- Locks a coupling on the end of an air cylinder's rod, at whatever angle the fitter sets.
- Rod thread: M14 x 1.5, with 27 mm of thread from the tip.
- The coupling takes 15 mm of that and bears on one face of this part. Either face may meet it.
- Tightened to 30 Nm with a spanner while the rod is held.
- Must stay tight under a load that reverses each stroke: 1,257 N push, 1,056 N pull.
- Indoor use, dust and some oil mist.
- Yearly quantity 30,000.

The coupling leaves 27 - 15 = 12 mm of thread. A full-height M14 nut is up to 12.8 mm high and wouldn't fit, so this one is 8 mm thick.

At 30 Nm it presses on the coupling with about 30 / (0.2 x 0.014) = 10.7 kN, over eight times the reversing load. Spread over the 116 mm² bearing face, that is 92 N/mm².

A plain hexagon, 19 mm across flats, can be upset, formed and pierced cold with little waste, then tapped. C10C steel forms easily, and zinc plating protects it. Both faces have 30 degree corner chamfers and a small countersink at the thread, so the nut can go on either way round.

The part in OpenSCAD (millimetres):

```openscad
// Rod nut.

$fn = 96;

ROD_M = 14;
NUT_AF = 19;
NUT_T = 8;
NUT_CHAMFER = 30;
NUT_SINK = 0.3;

function lean(length, angle) = length * tan(angle);

// A solid of revolution about z, from [diameter, z] points.
module turned(points) {
    rotate_extrude()
        polygon([for (p = points) [p[0] / 2, p[1]]]);
}

NUT_CORNERS = NUT_AF / cos(30);
NUT_BLANK = NUT_CORNERS + 1;  // the turned rim clears the hexagon's corners
NUT_BEVEL = lean((NUT_BLANK - NUT_AF) / 2, NUT_CHAMFER);
NUT_RIM = [
    [ROD_M + 2 * NUT_SINK, 0],
    [NUT_AF, 0],
    [NUT_BLANK, NUT_BEVEL],
    [NUT_BLANK, NUT_T - NUT_BEVEL],
    [NUT_AF, NUT_T],
    [ROD_M + 2 * NUT_SINK, NUT_T]
];

module nut() {
    intersection() {
        cylinder(d = NUT_CORNERS, h = NUT_T, $fn = 6);
        turned(concat([[ROD_M, NUT_SINK]], NUT_RIM, [[ROD_M, NUT_T - NUT_SINK]]));
    }
}

nut();
```
